This piece closes the top of a delivery robot's body and carries its emergency stop button. Datum: the centre of the body's top edge, with z up and y to the rear.

- Body outline: 344 × 620 mm, corners R30. The lid's rim stays just clear of it; a foam seal on a separate frame, cut to suit the lid's inside, closes the gap.
- Four posts at x ±80, y ±110 carry the lid on 20 mm shoulders at z 29.5. Their 12 mm necks go on up to the deck.
- A raised cover, 284 × 510 mm, stands centred on top and needs flat ground.
- Stop button: upright at y 278, x 0, for a 22.5 mm hole. Its flange is 30 mm wide and needs a level face. Expect hard slaps.
- Wiring below reaches z 20.

Indoors, with drips and knocks. 200 a year, with little money for tools.

At 200 a year a one-sided forming tool is the affordable way to a cover this large, so I vacuum form it in ABS, which takes knocks. The wall is 2.5 mm. Resting on the post shoulders, that puts the crown at 32 mm.

The sides have 1.5° of draft to leave the tool. Beside the raised cover there are 30 mm to the body's edge; a 27 mm shoulder radius uses most of that and still leaves the cover on the flat.

At y 278 the button would sit partly on the falling rear shoulder. I draw up a round seat there, 41 mm across at the top, with sides sloping 10°. Its edge radius of 4 mm leaves about 34 mm of level face for the 30 mm flange. It stands 0.5 mm above the crown.

The post holes are 13 mm, which gives 0.5 mm all round the necks. They and the 22.5 mm button hole are drilled after trimming.

The part in build123d (millimetres):

```python
"""Lid. Here z counts from the ground: the brief's datum, the body's top edge, is at z 270."""

import math
from build123d import *

body_w, body_l, body_r = 344, 620, 30
lid_z0, lid_z1, lid_shoulder, lid_wall = 271, 302, 27, 2.5
form_draft = 1.5
stop_y, stop_seat_d, stop_seat_z, stop_seat_edge, stop_seat_draft = 278, 41, 302.5, 4, 10
member_y = 110
post_x = 80
post_hole = 13
panel_holes = {16: 16.2, 22: 22.5, 30: 30.7}  # IEC 60947-5-1: D16, D22, D30


def grid(x, y, at=(0, 0)):
    """The corners of a rectangle, or the ends of a line, about a point."""
    return [(at[0] + u, at[1] + v) for v in sorted({-y, y}) for u in sorted({-x, x}, reverse=True)]


post_spots = grid(post_x, member_y)
CUT = Mode.SUBTRACT


def outline(corners, on=Plane.XY):
    """A closed sketch through (u, v) or (u, v, corner radius)."""
    with BuildSketch() as sketch:
        Polygon(*[corner[:2] for corner in corners], align=None)
        for u, v, radius in (corner for corner in corners if len(corner) == 3):
            fillet(sketch.vertices().sort_by_distance((u, v, 0))[0], radius)
    return on * sketch.sketch


def turn(profile, mode=Mode.ADD):
    """Revolves a half section, given as (radius, z), about Z."""
    revolve(outline(profile, Plane.XZ), Axis.Z, mode=mode)


def boss(d, z0, z1, at=((0, 0),), on=Plane.XY, mode=Mode.ADD):
    with Locations(*[on.location * Pos(u, v, (z0 + z1) / 2) for u, v in at]):
        Cylinder(d / 2, abs(z1 - z0), mode=mode)


def bore(d, z0, z1, at=((0, 0),), on=Plane.XY):
    boss(d, z0, z1, at, on, CUT)


def top_edges(part):
    return part.edges().group_by(Axis.Z)[-1]


def bottom_edges(part):
    return part.edges().group_by(Axis.Z)[0]


def hood(w, l, r, rim, crown, shoulder, inset=0, draft=form_draft):
    """A drafted slab from rim to crown with a round shoulder, less inset all round."""
    way = math.copysign(1, crown - rim)
    with BuildPart() as slab:
        with BuildSketch(Plane.XY.offset(rim) if way > 0 else Plane((0, 0, rim), (1, 0, 0), (0, 0, -1))):
            RectangleRounded(w - 2 * inset, l - 2 * inset, r - inset)
        extrude(amount=abs(crown - rim) - inset, taper=draft)
        fillet(top_edges(slab) if way > 0 else bottom_edges(slab), shoulder - inset)
    return slab.part


def lid_body(inset=0):
    return hood(body_w, body_l, body_r, lid_z0, lid_z1, lid_shoulder, inset)


def stop_seat(inset=0):
    """A level seat for the stop button, drawn up from the lid's rear shoulder."""
    root, slope = lid_z1 - lid_shoulder / 2, math.radians(stop_seat_draft)
    radius = lambda z: stop_seat_d / 2 + (stop_seat_z - z) * math.tan(slope) - inset / math.cos(slope)
    top = stop_seat_z - inset
    with BuildPart() as seat:
        turn([(0, root), (radius(root), root), (radius(top), top, stop_seat_edge - inset), (0, top)])
    return Pos(0, stop_y) * seat.part


with BuildPart() as lid:
    add([lid_body(), stop_seat()])
    add([lid_body(lid_wall), stop_seat(lid_wall)], mode=CUT)
    bore(post_hole, lid_z0, lid_z1, post_spots)
    bore(panel_holes[22], stop_seat_z - lid_wall, stop_seat_z, [(0, stop_y)])

result = lid.part
```
